This is one long side of a CubeSat's electronics box; it holds the box together and radiates heat to space. Make one a year. x is measured from the wall's middle, to the right as seen from outside, height from the outside of the 4 mm end plate below it.

- Size: 226 mm long, up to height 128; at most 6 mm thick.
- End walls: M2.5 at x = ±109.8, heights 10, 66, 118.
- End plate: M2.5 from below at x = -98, -10, 64, 98, 3.2 mm from the outside.
- Partition, 3 mm thick, underside at 108, reaching 0.9 mm into the wall; M2.5 at x = -57, -20, 98, height 105.5.
- Stage on top: M2.5 at x = 0, ±40, ±80, height 124.
- A 35 W radio spans x = 0 to 56 up to height 105, its face 1.75 mm from the wall's outside.
- Pin switch, M6 body 6 mm long, at (-45, 75); connector, 17 × 5 mm shell, M1.6 screws 21 mm apart, at (70, 98).
- Nothing may stand out.

Threads want thickness and a spacecraft wants little mass, so the wall is a 6 mm frame with thin fields. Three pockets leave a 2 mm skin. Between and around them the full 6 mm remains for countersunk M2.5 heads and for the 7 mm deep threads in the lower edge.

The radio comes closer than any normal wall allows. A recess 57 mm wide leaves 1.5 mm there and a gap of 0.25 mm, which thermal filler can bridge.

The pockets stop where a fitting needs depth. The middle one ends at height 66, under the M6 pin switch at 75; the right one ends at 90, under the connector at 98. Both fittings therefore sit in solid metal and stay within the outside face. A groove 1 mm deep takes the partition's edge.

6061 plate is milled from the inside in one set-up, with 6.5 mm corner radii in the pockets for a stout cutter. The holes follow in a jig, and the wall is anodised to radiate.

The part in FreeCAD (millimetres):

```python
"""Front wall, drawn as seen from inside: x runs against the brief's x, y is the brief's height, and the outside lies on z = 0."""

import FreeCAD as App
import Part
from FreeCAD import Vector

UP = Vector(0, 0, 1)
BACK = Vector(0, 1, 0)
PITCH = {1.6: 0.35, 2: 0.4, 2.5: 0.45, 3: 0.5, 4: 0.7, 6: 1, 8: 1.25}  # ISO metric coarse
CLEAR = {1.6: 1.8, 2: 2.2, 2.5: 2.7, 3: 3.4, 4: 4.5}
SUNK = 2.24  # head of ISO 10642, in diameters
BOX_L, BOX_W, BOX_H = 226, 104, 128
WALL, SKIN, END_T = 6, 2, 4
RIM = 3.2  # from an outside face to the screws along it
RIM_X = BOX_L / 2 - RIM
FOOT_SCREWS_X, CORNER_SCREWS_Z = (-98, -10, 64, 98), (10, 66, 118)
LID_SCREWS_X = (-80, -40, 0, 40, 80)
LID_SCREW_Z = BOX_H - 4
DECK_Z, DECK_T, DECK_GROOVE, DECK_LUG, DECK_SCREWS_X = 108, 3, 1, (8, 7, 5), (-57, -20, 98)
DECK_TOP, DECK_SCREW_Z = DECK_Z + DECK_T, DECK_Z - DECK_LUG[2] / 2
RADIO_X = 28
RADIO_SIZE = (56, 100.5, 101)
RADIO_GAP = 0.25
SAFETY_AT, UMBILICAL_AT = (-45, 75), (70, 98)  # the brief's x, and height; neither stands out of the wall
SOCKET_SHELL = (17, 5)
SOCKET_HOLES = [(-10.5, 0), (10.5, 0)]


def on(points, z, centre=(0, 0)):
    return [(centre[0] + x, centre[1] + y, z) for x, y in points]


def block(x, y, z, r=0):
    """A box between the pairs x, y and z, its upright edges rounded."""
    box = Part.makeBox(x[1] - x[0], y[1] - y[0], z[1] - z[0], Vector(x[0], y[0], z[0]))
    if r:
        upright = [e for e in box.Edges if e.BoundBox.ZLength > (z[1] - z[0]) / 2]
        box = box.makeFillet(r, upright)
    return box


def around(size, middle=0):
    return middle - size / 2, middle + size / 2


def rod(points, way, d, length):
    return [Part.makeCylinder(d / 2, length, Vector(*p), way) for p in points]


def tapped(points, way, m, depth):
    """A blind thread, with its core hole three pitches deeper."""
    return rod(points, way, m, depth) + rod(points, way, m - PITCH[m], depth + 3 * PITCH[m])


def countersunk(points, way, m, depth):
    heads = [Part.makeCone(SUNK * m / 2, m / 2, (SUNK - 1) * m / 2, Vector(*p), way) for p in points]
    return rod(points, way, CLEAR[m], depth) + heads


def oblong(size, z, at=(0, 0)):
    """A round-ended bar along x, between the pair z."""
    r = size[1] / 2
    x0, x1 = at[0] - size[0] / 2 + r, at[0] + size[0] / 2 - r
    y0, y1 = at[1] - r, at[1] + r
    outline = Part.Wire([
        Part.LineSegment(Vector(x0, y0, z[0]), Vector(x1, y0, z[0])).toShape(),
        Part.Arc(Vector(x1, y0, z[0]), Vector(x1 + r, at[1], z[0]), Vector(x1, y1, z[0])).toShape(),
        Part.LineSegment(Vector(x1, y1, z[0]), Vector(x0, y1, z[0])).toShape(),
        Part.Arc(Vector(x0, y1, z[0]), Vector(x0 - r, at[1], z[0]), Vector(x0, y0, z[0])).toShape(),
    ])
    return Part.Face(outline).extrude(Vector(0, 0, z[1] - z[0]))


def socket_seat(at, depth):
    """Slot and two threads for a Nano-D socket, through a plate that lies on z = 0."""
    slot = oblong((SOCKET_SHELL[0] + 0.4, SOCKET_SHELL[1] + 0.4), (0, depth), at)
    return [slot] + rod(on(SOCKET_HOLES, 0, at), UP, 1.6, depth)


def long_wall(side, bays):
    """Features of the front (-1) or back (1) wall, which lies with its outside on z = 0; y is the height in the box."""
    wall = block(around(BOX_L), (END_T, BOX_H), (0, WALL))
    for x, y in bays:
        wall = wall.cut(block(x, y, (SKIN, WALL), 6.5))
    wall = wall.cut(block(around(RADIO_SIZE[0] + 1, side * RADIO_X), (-END_T, DECK_Z), ((BOX_W - RADIO_SIZE[1]) / 2 - RADIO_GAP, WALL), 3))
    wall = wall.cut(block(around(BOX_L), (DECK_Z, DECK_TOP + 0.1), (WALL - DECK_GROOVE, WALL)))
    holes = countersunk([(x, z, 0) for x in (-RIM_X, RIM_X) for z in CORNER_SCREWS_Z], UP, 2.5, WALL)
    holes += countersunk([(side * x, DECK_SCREW_Z, 0) for x in DECK_SCREWS_X] + [(x, LID_SCREW_Z, 0) for x in LID_SCREWS_X], UP, 2.5, WALL)
    holes += tapped([(side * x, END_T, RIM) for x in FOOT_SCREWS_X], BACK, 2.5, 7)
    for hole in holes:
        wall = wall.cut(hole)
    return wall


BAY_Y = (16, DECK_Z - 8)

wall = long_wall(-1, [((-103, -61), (BAY_Y[0], 90)), ((5, 54), (BAY_Y[0], 66)), ((58, 103), BAY_Y)])
for hole in rod([(-SAFETY_AT[0], SAFETY_AT[1], 0)], UP, 6, WALL) + socket_seat((-UMBILICAL_AT[0], UMBILICAL_AT[1]), WALL):
    wall = wall.cut(hole)

result = wall.removeSplitter()
Part.show(result)
```
